A stage light stands on two frames that spread into an A from a common pivot axis, and this is the inner one. Measured from that axis and the light's centre plane, the head's friction faces lie 105 mm to each side with an M8 stud through each, and the head sweeps a radius of 142 mm. The outer frame folds past on 1 mm washers; its inside faces lie at 108.5 mm and the inside of its base 174.5 mm below the axis. At the middle of that base sits an M10 clamp bolt whose nut, washer and thread end need 14 mm above it, and a longer bolt must be able to pass on up. Standing, this frame leans 24 degrees, holds the axis about 154 mm above the floor and may carry the full 35 N. It is used indoors, and 20,000 are needed a year.

The frame is a U bent from one S355 strap, 22 x 2.5 mm, then powder coated. Between the friction face and the outer frame there are 3.5 mm; the strap takes 2.5 and the washer 1.

The base lies 164 mm below the pivot. Leaning 24 degrees on the strap's lower edge, that gives 164 cos 24° + 11 sin 24° = 154 mm. A flat base would leave only 10.5 mm above the outer one, too little for the clamp's nut and thread. The middle therefore steps up 7.5 mm, which makes 18 mm and still clears the head's sweep by 12. The low parts at both ends remain as feet.

An 11 mm hole in the middle passes a long clamp bolt, and 8.5 mm holes take the studs. Inside bend radii are 5 mm, twice the thickness, so the strap bends without cracking.

The part in FreeCAD (millimetres):

```python
"""Inner yoke."""

import math

import FreeCAD as App
import Part
from FreeCAD import Vector

BOSS_Y = 103
STRAP_W, STRAP_T, BEND_R, STRAP_END, STRAP_CROWN = 22, 2.5, 5, 18, 16
INNER_LEG = 164
STEP_H = 7.5
STEP_HALF = 42
STEP_RUN = 20
CLAMP_HOLE = 11
PIVOT_HOLE = 8.5
WASHER_T = 2
INNER_HALF = BOSS_Y + WASHER_T + STRAP_T


def yoke_line(half, leg, step, offset):
    """Corners of a strap's middle line, grown by offset, ending well above the strap's ends: y, z."""
    y, z = half - STRAP_T / 2 + offset, STRAP_T / 2 - leg - offset
    shift = offset * math.tan(math.atan2(step, STEP_RUN) / 2)
    side = [
        (y, STRAP_END + 2 * STRAP_CROWN),
        (y, z),
        (STEP_HALF + STEP_RUN - shift, z),
        (STEP_HALF - shift, z + step),
    ]
    return [(-y, z) for y, z in side] + side[::-1]


half = INNER_HALF
leg = INNER_LEG
step = STEP_H

outer = yoke_line(half, leg, step, STRAP_T / 2)
inner = yoke_line(half, leg, step, -STRAP_T / 2)
points = [Vector(-STRAP_W / 2, y, z) for y, z in outer + inner[::-1]]
profile = Part.makePolygon(points + points[:1])
strap = Part.Face(profile).extrude(Vector(STRAP_W, 0, 0))

# bends: BEND_R on the inside of each, one thickness more on the outside
inside = inner[1:3] + outer[3:5] + inner[5:7]
outside = outer[1:3] + inner[3:5] + outer[5:7]
for radius, corners in ((BEND_R, inside), (BEND_R + STRAP_T, outside)):
    middles = [Vector(0, y, z) for y, z in corners]
    edges = [
        e for e in strap.Edges
        if any(e.CenterOfMass.distanceToPoint(m) < 0.001 for m in middles)
    ]
    strap = strap.makeFillet(radius, edges)

# side view: crowned ends and pivot holes
crown_z = STRAP_END - STRAP_CROWN
y0 = -(half + 1)
length = 2 * (half + 1)
right = Vector(STRAP_CROWN, y0, crown_z)
left = Vector(-STRAP_CROWN, y0, crown_z)
sides = Part.makePolygon([
    left,
    Vector(-STRAP_CROWN, y0, crown_z - 2 * leg),
    Vector(STRAP_CROWN, y0, crown_z - 2 * leg),
    right,
])
crown = Part.Arc(right, Vector(0, y0, STRAP_END), left).toShape()
outline = Part.Face(Part.Wire(sides.Edges + [crown])).extrude(Vector(0, length, 0))

pivot = Part.makeCylinder(PIVOT_HOLE / 2, length, Vector(0, y0, 0), Vector(0, 1, 0))
clamp = Part.makeCylinder(CLAMP_HOLE / 2, leg, Vector(0, 0, -leg))

strap = strap.common(outline).cut(pivot).cut(clamp)

result = strap
Part.show(result)
```
